- Rear half of the armour round a toy robot's left shin. It must sit tight on the leg and not rattle.
- Datum: the leg's middle plane, the armour's seam plane and the floor. Sizes in mm.
- The calf inside is 12.5 to each side; its rear face is 9 behind the seam. Two 8.6 holes go through that face on the middle plane, 68 and 97 high.
- The front half sends two 4.8 bosses to those heights, with tips 9 ahead of the seam. They take 2.6 × 8 tapping screws from behind. Its own ribs end 0.02 short of the calf's front face, which is 25.5 ahead of the seam.
- A bar in the leg begins 11.8 ahead of the seam.
- The front half's edge is about 23.5 from the middle plane at 66 high and 20.7 at 110.
- A toothed knee drum, 21.6 across and 35 wide, is centred 3 ahead of the seam, 116 high.
- The heel below is 35.5 high and tilts 6 degrees each way.
- The other leg's middle plane is 76 away.
- 100,000 a year; falls from 0.9 m.

The screws do two jobs here: close the armour and clamp it to the calf. Beside each screw, ribs bear on the calf's rear and reach 5.5 mm forward round its flanks. If they ended 0.02 mm off the calf, as the front half's do, 0.04 mm of play would remain when the boss tips have met their seats in the tubes, and the armour could rattle. So they stand 0.15 mm further forward, 0.13 mm into the calf's rear face. The front half's gap takes up 0.02 mm of that, and the screws squeeze the calf by the other 0.11 mm.

Two tubes run from the rear wall through the calf's holes to the front half's bosses. They end 10 mm ahead of the seam, 1 mm past the boss tips, which they centre, and still 1.8 mm short of the bar. At their tips they are 7.8 mm across, and they thicken slowly toward the wall, so they pass the 8.6 mm holes and leave the mould.

The shell is ABS, injection moulded, with a 1.2 mm wall. It narrows upward with the front half and runs from 49 to about 112 mm high. That clears the heel when it tilts. Bands round the foot of the armour and a row of blocks along the outer seam are moulded in; with them it is about 52 mm wide, which leaves the other leg room to pass. The blocks are 3.6 mm deep, three times the wall; if they were solid, they would sink and cool slowly. So they are cored out from the seam face to a 1.2 mm wall, and open into the shell, so that one core forms both. The shallow slots in the two end blocks leave 0.8 mm under them.

CAD program (FreeCAD, mm):

```python
"""Left shin rear."""

import math

import FreeCAD as App
import Part
from FreeCAD import Vector

HIP_Z = 175
COVER = 1.2
DRAFT = 1.5
RIB_DRAFT = 0.6
PAST, FAR = 3, 70  # how far a body runs past its seam; a length that passes through any shell
CLEAR_D = 2.9
BOSS_D = 4.8
WELL_D, WELL_WALL, WELL_FLOOR, SPIGOT = 5.4, 1.2, 1.5, 1


def box(u0, u1, v0, v1, radius=0):
    return [(u0, v0, radius), (u1, v0, radius), (u1, v1, radius), (u0, v1, radius)]


def both(half):
    """An outline that is symmetric about u = 0, from its half."""
    return [*half, *[(-c[0], *c[1:]) for c in reversed(half) if c[0]]]


CALF_Y, CALF_W = 4, 12.5  # inside the shin armour: the calf's rear face and half width
SHIN_Y = -5  # the seam of the shin armour
SHIN = [  # z, half width at the seam, half width and depth behind
    (50, 23.6, 20, 20),
    (66, 23.8, 20, 20),
    (113, 20.8, 17.5, 15),
    (126, 20.2, 17.5, 14),
]
SHIN_BANDS = [(49, 55.5, 0.9), (57, 63, 0.5)]  # from z, to z, height
SHIN_TOP = [(20, 109), (-10, 112.5), (-10, 150), (20, 150)]  # cut away behind the knee cap, in y and z
SHIN_RIDGE = [(50, 62, 4.6), *[(z, z + 4.2, 4.6) for z in (66, 71, 76, 81, 86, 91)], (96.5, 110, 6)]
SHIN_SLOTS = (2.2, 1.1, 2.1)  # three in each end block of the ridge: width, height, pitch
SHIN_SCREWS, SHIN_SEAT = [(0, 97, 9), (0, 68, 9)], (16, 5.5)  # a seat rib's half width, and how far it reaches round the calf


def slope(angle):
    return math.tan(math.radians(angle))


def sides(corners):
    """The direction of each side, and 1 or -1 as the outline runs to the left or the right."""
    points = [Vector(c[0], c[1], 0) for c in corners]
    pairs = list(zip(points, points[1:] + points[:1]))
    return [(b - a).normalize() for a, b in pairs], math.copysign(1, sum(a.cross(b).z for a, b in pairs))


def inset(corners, by):
    """The outline moved inward, by one amount or by one for each side."""
    ways, hand = sides(corners)
    by = by if isinstance(by, list) else [by] * len(corners)
    moved = []
    for k, (u, v, r) in enumerate(corners):
        turn = ways[k - 1].cross(ways[k]).z * hand
        shift = (ways[k] * by[k - 1] - ways[k - 1] * by[k]) * (1 / turn)
        moved.append((u + shift.x, v + shift.y, r and max(r - math.copysign(1, turn) * by[k], 0.3)))
    return moved


def outline(corners, origin, u, v):
    """A closed wire of lines and corner arcs, in the plane of u and v."""
    ways, _ = sides(corners)
    count = len(corners)
    half = [ways[k - 1].getAngle(ways[k]) / 2 for k in range(count)]
    back = [c[2] * math.tan(h) for c, h in zip(corners, half)]
    room = [0.94 * math.dist(corners[k][:2], corners[(k + 1) % count][:2]) / max(back[k] + back[(k + 1) % count], 1e-9) for k in range(count)]
    runs = []
    for k, c in enumerate(corners):
        at, cut = Vector(c[0], c[1], 0), back[k] * min(1, room[k - 1], room[k])
        run = [at]
        if cut:
            middle = at + (ways[k] - ways[k - 1]).normalize() * (cut * math.tan(half[k] / 2))
            run = [at - ways[k - 1] * cut, middle, at + ways[k] * cut]
        runs.append([origin + u * p.x + v * p.y for p in run])
    edges = []
    for run, following in zip(runs, runs[1:] + runs[:1]):
        if len(run) > 1:
            edges.append(Part.Arc(*run).toShape())
        edges.append(Part.LineSegment(run[-1], following[0]).toShape())
    return Part.Wire(edges)


def pad(corners, y0, y1, edge=0, draft=DRAFT, wall=0, at=None):
    """The outline in x and z, extruded from y0 to y1, narrowing by its draft, with a round edge on top.
    It has its true size at y0, or at the height named. With wall: the room inside it."""
    true = y0 if at is None else at
    y0, y1 = y0 - bool(wall), y1 - wall
    wires = [outline(inset(corners, wall + (y - true) * slope(draft)), Vector(0, y, 0), Vector(1, 0, 0), Vector(0, 0, 1)) for y in (y0, y1)]
    solid = Part.makeLoft(wires, True, True)
    if edge > wall + 0.2:
        solid = solid.makeFillet(edge - wall, [e for e in solid.Edges if abs(e.CenterOfMass.y - y1) < 0.01])
    return solid


def shin_row(z):
    a, b = next(pair for pair in zip(SHIN, SHIN[1:]) if z <= pair[1][0])
    return [p + (q - p) * (z - a[0]) / (b[0] - a[0]) for p, q in zip(a, b)]


def shin_section(seam, face, depth):
    return both([(seam, -PAST, 0), (face, depth, 4.5)])


def hull(rows, wall=0, high=0):
    """A loft through the shin's section at each row's z, raised by high. Its ends lean in with the depth, for draft.
    With wall: the room inside it, which runs past the open lower end."""
    places, cuts = [r[0] for r in rows], [inset(shin_section(*r[1:]), -high) for r in rows]
    ends = (-2, wall) if wall else (0, 0)
    wires, last = [], len(rows) - 1
    for k, corners in enumerate(cuts):
        a, b = max(k - 1, 0), min(k + 1, last)
        drift = [Vector(q[0] - p[0], q[1] - p[1], 0) * (1 / (places[b] - places[a])) for p, q in zip(cuts[a], cuts[b])]
        walls = [wall * min(math.hypot(1, way.cross(drift[j] + drift[(j + 1) % len(drift)]).z / 2), 2) for j, way in enumerate(sides(corners)[0])]
        place = places[k] + ends[0] * (k == 0) - ends[1] * (k == last)
        tilt = slope(DRAFT) * ((k == 0) - (k == last))
        wires.append(outline(inset(corners, walls), Vector(0, 0, place), Vector(1, 0, 0), Vector(0, 1, tilt)))
    return Part.makeLoft(wires, True, True)


def beyond():
    """All that lies across the seam from the rear half."""
    return Part.makeBox(1000, 200, 1000, Vector(-500, -200, -500))


def wells():
    """The tubes that this half sends to the front half's bosses. A spot is (x, z, height of the boss's tip)."""
    r, length = WELL_D / 2 + WELL_WALL, FAR + SPIGOT
    return [Part.makeCone(r, r + length * slope(RIB_DRAFT), length, Vector(x, -tip - SPIGOT, z), Vector(0, 1, 0)) for x, z, tip in SHIN_SCREWS]


def well_holes():
    """In each tube: the seat that takes the boss's tip, the screw's hole and the room for its head."""
    seat, mouth, far = BOSS_D / 2 + 0.1, WELL_D / 2, WELL_D / 2 + FAR * slope(RIB_DRAFT)
    along = Vector(0, 1, 0)
    holes = []
    for x, z, tip in SHIN_SCREWS:
        holes += [
            Part.makeCone(seat + 0.25, seat, 0.3, Vector(x, -tip - SPIGOT, z), along),
            Part.makeCylinder(seat, SPIGOT - 0.3, Vector(x, -tip - SPIGOT + 0.3, z), along),
            Part.makeCylinder(CLEAR_D / 2, WELL_FLOOR, Vector(x, -tip, z), along),
            Part.makeCone(mouth, far, FAR - WELL_FLOOR, Vector(x, -tip + WELL_FLOOR, z), along),
        ]
    return holes


def shin_top():
    points = [Vector(-30, y - SHIN_Y, z) for y, z in SHIN_TOP]
    return Part.Face(Part.makePolygon(points + points[:1])).extrude(Vector(60, 0, 0))


def shin_half():
    bands = [hull([shin_row(z0), shin_row(z1)], high=high) for z0, z1, high in SHIN_BANDS]

    def ridge(wall=0):
        return [pad(box(15, shin_row((z0 + z1) / 2)[1] + high, z0 + 0.5, z1, 1.9), -1, 3.6, edge=1.3, draft=3, wall=wall, at=0) for z0, z1, high in SHIN_RIDGE]

    wide, tall, pitch = SHIN_SLOTS
    slots = [(shin_row((z0 + z1) / 2)[1] + high - 1.6, (z0 + z1) / 2 + k * pitch) for z0, z1, high in (SHIN_RIDGE[0], SHIN_RIDGE[-1]) for k in (-1, 0, 1)]
    half = hull(SHIN).multiFuse(bands).multiFuse(ridge())
    tools = [pad(box(x - wide, x, z - tall / 2, z + tall / 2), 3.2, 4, draft=-5) for x, z in slots]
    tools += [beyond(), hull(SHIN, COVER), *ridge(COVER), shin_top()]  # the ridge's blocks are hollow, and open into the shell
    for tool in tools:
        half = half.cut(tool)
    return half.removeSplitter()


def shin_seats():
    """Ribs on both sides of each screw. They stand 0.13 into the calf's face, so that the screws squeeze it.
    They reach round its flanks, 0.05 clear of them."""
    (half, reach), face, flank = SHIN_SEAT, CALF_Y - SHIN_Y - 0.13, CALF_W + 0.05
    points = [Vector(x, y, 0) for x, y in both([(0, face), (flank, face - flank * slope(DRAFT)), (flank + FAR * slope(1), face - FAR)])]
    calf = Part.Face(Part.makePolygon(points + points[:1])).extrude(Vector(0, 0, HIP_Z))
    tip = face - reach
    ribs = [pad(box(s * (BOSS_D / 2 - 0.5), s * half, z - 0.5, z + 0.5), tip, tip + FAR, draft=-RIB_DRAFT) for _, z, _ in SHIN_SCREWS for s in (1, -1)]
    return [blank.cut(calf) for blank in ribs]


def make_left_shin_rear():
    rear = shin_half()
    # bosses and ribs end inside the wall that they stand on
    core = beyond().fuse(hull(SHIN, COVER / 2))
    for fitting in wells() + shin_seats():
        rear = rear.fuse(fitting.common(core))
    rear = rear.removeSplitter()
    for hole in well_holes():
        rear = rear.cut(hole)
    return rear.removeSplitter()


result = make_left_shin_rear()
Part.show(result)
```
